On a milling spindle that runs at up to 6,000 rpm, a spacer must pass the lock nut's clamping force from the belt pulley to the rear bearings, and also keep the bearings' grease in and belt dust and mist out. Measured backwards from the rear bearing's face, the pulley's flange disc, with a bore of 60.2 mm, begins at 42 mm; the spindle is 60 mm in diameter, the bearing's inner ring reaches out to 71.5 mm and its standing outer ring begins just beyond, and the housing's 95 mm bore goes on for 14 mm, the last 1 mm of it chamfered. We build 50 spindles a year with one spacer each.

This piece is a clamped sleeve and a seal in one. I turn it from C45 tube in two set-ups, 42 mm long with a bore of 60.03 mm, so it slides on to the spindle. Two set-ups can leave the ends some 0.02 mm out of parallel, and the nut would then bend the spindle, so I leave 0.2 mm on the length and have both ends ground parallel within 0.005 mm.

Both ends are 70 mm in diameter. That bears on the inner ring alone; a face much beyond its 71.5 mm would rub on the outer ring, which stands still.

The seal is a collar of 94.4 mm, which leaves a gap of 0.3 mm all round in the housing's bore. At 6,000 rpm its rim runs at π × 0.0944 m × 100/s = 30 m/s, so I prefer a gap to a rubbing lip. The collar lies from 3 to 12 mm behind the bearing: it stays clear of the outer ring and ends before the bore's chamfer, where the gap would open. A groove 3 mm wide and 2 mm deep splits it into two lands, so that whatever passes the first gap meets a second.

CAD program (build123d, mm):

```python
"""Pulley spacer."""

import math
from build123d import *

B7012 = (60, 95, 18)
REAR_AT = 400
PULLEY_AT = 480
PULLEY_FLANGE_T = 2
SEAL_GAP = 0.3
CUT = Mode.SUBTRACT


def outline(points):
    """A closed sketch through (u, v) or (u, v, corner radius)."""
    with BuildSketch(mode=Mode.PRIVATE) as sketch:
        with BuildLine():
            Polyline(*[p[:2] for p in points], close=True)
        make_face()
        for p in points:
            if len(p) > 2:
                fillet(sketch.vertices().sort_by_distance((*p[:2], 0))[0], p[2])
    return sketch.sketch


def turned(points, mode=Mode.ADD):
    """A section of (radius, z), revolved about z."""
    revolve(Plane.XZ * outline(points), Axis.Z, mode=mode)


def stepped(start, *steps, mode=Mode.ADD):
    """A shaft or bore along z: from start, each step is (diameter, the height at which it ends), with the chamfers at its two ends if it has any."""
    section, grow = [(0, start)], -1 if mode == Mode.ADD else 1
    for d, end, *chamfers in steps:
        (first, last), on = chamfers or (0, 0), math.copysign(1, end - start)
        section += [(d / 2 + grow * first, start), (d / 2, start + on * first), (d / 2, end - on * last), (d / 2 + grow * last, end)]
        start = end
    turned(list(dict.fromkeys((round(r, 4), round(z, 4)) for r, z in [*section, (0, start)])), mode)


length, collar = PULLEY_AT - PULLEY_FLANGE_T - REAR_AT - 2 * B7012[2], B7012[1] - 2 * SEAL_GAP
with BuildPart() as spacer:
    stepped(0, (70, 3), (collar, 6), (collar - 4, 9), (collar, 12), (70, length))
    stepped(0, (B7012[0] + 0.03, length, 0.5, 0.5), mode=CUT)

result = spacer.part
```
